Design the base on which a mobile robot's power electronics are put together at the bench, then lowered into the robot as one unit.

- Datum: x from the bay's middle, y from its front wall.
- Bay: side walls at x ±217, rear wall at y 229, 3 mm steel floor. Cables lie on the floor up to y 24.
- Floor: M4 nuts, flush on top, at x ±198, y 54 and 209.
- Nine units, 2.9 kg in all, with 3 mm flanges for M4 screws, at (x, y):
  - motor controllers: (-72 and -150, 49 and 209)
  - brake contactors: (0, 44 and 104), (0, 152 and 212)
  - safety contactors: (33 and 103, 74), (33 and 103, 184)
  - fuse block: (158, 47 and 111)
  - terminal bar: (119 and 197, 161)
  - branch fuses: (119 and 197, 189)
- Nothing may stick out underneath.
- 600 a year.

Eighteen unit screws have to hold without nuts, because the plate lies flat on the floor. So the plate itself is tapped M4. An M4 x 8 screw through a 3 mm flange goes in 5 mm, and 6.35 mm stock keeps its tip inside. Sheet of 3 mm would let it through.

Aluminium 6061-T6 gives about seven turns of thread at that depth. The plate weighs 1.3 kg; steel of the same size would weigh 3.9, and the loaded plate is lowered in by hand.

It measures 416 x 187 mm, from y 34 to 221. That clears the cables along the front wall and leaves 9 mm at each side and 8 at the rear for lowering it in. Four 4.5 mm clearance holes meet the floor's nuts. Outline and holes are laser cut, and only the threads follow.

The part in FreeCAD (millimetres):

```python
"""Carrier plate, underside at z = 0. Here y runs from the robot's middle: the bay's front wall is at y = 331."""

import FreeCAD as App
import Part
from FreeCAD import Vector

SHEET = 3.04
LINK = 6.35
CLEAR = {3: 3.4, 4: 4.5, 5: 5.5, 6: 6.6, 8: 9, 10: 11}
FLOOR_Z = 40
FLOOR_TOP = FLOOR_Z + SHEET
ARCH_Z = 183
BAR_Y = 460
PAN_Z = 60
PAN_TOP = PAN_Z + SHEET
CARRIER_Z = FLOOR_TOP + LINK
CARRIER_SCREWS = [(x, y) for x in (-198, 198) for y in (385, 540)]
UNITS = {
    "Computer": (PAN_TOP, (0, 72), [(-105, -490)]),
    "Motor controller": (CARRIER_Z, (0, 80), [(-72, BAR_Y), (-150, BAR_Y)]),
    "Brake contactor": (CARRIER_Z, (0, 30), [(0, 405), (0, 513)]),
    "Safety contactor": (CARRIER_Z, (35, 0), [(68, 405), (68, 515)]),
    "Fuse block": (CARRIER_Z, (0, 32), [(158, 410)]),
    "Terminal bar": (CARRIER_Z, (39, 0), [(158, 492)]),
    "Branch fuse block": (CARRIER_Z, (39, 0), [(158, 520)]),
    "Charge contactor": (ARCH_Z, (0, 35), [(-120, 250)]),
    "Lift controller": (ARCH_Z, (0, 52), [(0, 245)]),
    "Converter": (ARCH_Z, (0, 72), [(115, 220)]),
    "Speaker": (FLOOR_TOP, (0, 36), [(135, -260), (-135, -260)]),
}
CARRIER_UNITS = [name for name, (seat, *_) in UNITS.items() if seat == CARRIER_Z]
Z = Vector(0, 0, 1)


def holes(d, points, way=Z, depth=30):
    """Holes that begin at the points and run along way."""
    return [Part.makeCylinder(d / 2, depth, Vector(*p), way) for p in points]


def span(half, middle=0):
    return middle - half, middle + half


def unit_screws(*names):
    return [(x + s * dx, y + s * dy, z) for z, (dx, dy), spots in map(UNITS.get, names) for x, y in spots for s in (-1, 1)]


def plate(xs, ys, r, t, drilled):
    """A flat piece; drilled gives the centres of its holes by diameter."""
    part = Part.makeBox(xs[1] - xs[0], ys[1] - ys[0], t, Vector(xs[0], ys[0], 0))
    corners = [e for e in part.Edges if abs(e.BoundBox.ZLength - t) < 0.01]
    part = part.makeFillet(r, corners)
    return part.cut([hole for d, centres in drilled.items() for hole in holes(d, centres)])


units = unit_screws(*CARRIER_UNITS)

result = plate(span(208), (365, 552), 6, LINK, {4: [(x, y, 0) for x, y, _ in units], CLEAR[4]: [(x, y, 0) for x, y in CARRIER_SCREWS]})
Part.show(result)
```
